At the top of a patrol robot's sensor tower, this part ties two post heads together and supports one edge of the plate under a 0.5 kg scanner. From the middle of its length, the posts' pivot joints come up from below at 95 mm each way, with feet 20 mm square and M5 nuts made for 6 mm T-slots. The plate lies on top, with the same nuts at 62 mm each way. Cross pieces, 20 mm square with an M5 thread 15 mm deep in their end, butt against the inner face at 95 mm each way and must be held square. It stands in the weather, and 60 are wanted a year.

The nuts already ask for T-slots above and below, so a length of slotted 20 x 20 mm profile does nearly everything. Sawn to 210 mm, it ends flush with the outer sides of the joints' feet.

What remains is the corner to the cross pieces. Brackets would take up the slots next to the joints. I drill a 5.5 mm hole straight through at 95 mm each way instead, and an M5 x 25 screw runs into the cross piece's end with 11 mm of thread.

Its head needs a firm seat, and the slot's lips are too thin for that. A 10 mm counterbore, 6.1 mm deep, goes down to the slot's floor, so the screw clamps on the solid core and its head stays below the outer face.

The 6063 profile is black anodised for the weather.

The model, in build123d:

```python
"""Frame side. Its length runs along z, from the middle; the outer face is on +x, and top and underside are the two y faces."""

from build123d import *

TAP_DRILL = {3: 2.5, 4: 3.3, 5: 4.2, 6: 5, 8: 6.8}
CLEAR = {3: 3.4, 4: 4.5, 5: 5.5, 6: 6.6, 8: 9, 10: 11}
PROFILE, SLOT, SLOT_LIP, SLOT_CORE = 20, 6.2, 1.6, 7.8  # slotted profile 20 x 20, slot 6
SLOT_SHAPE = [(SLOT / 2, PROFILE / 2), (SLOT / 2, PROFILE / 2 - SLOT_LIP), (5.5, PROFILE / 2 - SLOT_LIP), (5.5, 6.6), (2.8, SLOT_CORE / 2)]
PROFILE_R = 1.5
POST_X = 95
FRAME_LONG = 2 * POST_X + PROFILE


def profile_outline(cells=1):
    """The outline of slotted profile 20 x 20, or 20 x 40 with two cells along y, counter-clockwise."""
    half, reach = PROFILE / 2, (cells - 1) * PROFILE / 2
    slot = SLOT_SHAPE + [(-x, y) for x, y in reversed(SLOT_SHAPE)]
    points = []
    for turn, shifts in ((0, [reach]), (90, sorted({reach, -reach}, reverse=True)), (180, [-reach]), (270, sorted({reach, -reach}))):
        for shift in shifts:
            points += [Vector(*p).rotate(Axis.Z, turn) + (0, shift) for p in slot]
        points.append(Vector(-half, half).rotate(Axis.Z, turn) + (0, shifts[-1]))
    return [(round(p.X, 3), round(p.Y, 3)) for p in points]


PROFILE_VOID = [(8.2, 2.6), (7, 2.6), (3, 6.2), (-3, 6.2), (-7, 2.6), (-8.2, 2.6), (-8.2, -2.6), (-7, -2.6), (-3, -6.2), (3, -6.2), (7, -2.6), (8.2, -2.6)]


def profile_bores(cells):
    return [(0, (k - (cells - 1) / 2) * PROFILE) for k in range(cells)]


def profile_section(cells=1):
    with BuildSketch() as section:
        Polygon(*profile_outline(cells), align=None)
        fillet([v for v in section.vertices() if abs(v.X) + abs(v.Y) > (cells + 1) * PROFILE / 2 - 0.1], PROFILE_R)
        with Locations(*profile_bores(cells)):
            Circle(TAP_DRILL[5] / 2, mode=Mode.SUBTRACT)
        if cells == 2:
            Polygon(*PROFILE_VOID, align=None, mode=Mode.SUBTRACT)
    return section.sketch


FRAME_SEAT = 10  # counterbore down to the slot's floor

with BuildPart() as side:
    extrude(profile_section(), FRAME_LONG / 2, both=True)
    with Locations(*[Location((PROFILE / 2, 0, z), (0, 90, 0)) for z in (-POST_X, POST_X)]):
        CounterBoreHole(CLEAR[5] / 2, FRAME_SEAT / 2, (PROFILE - SLOT_CORE) / 2)

result = side.part
```
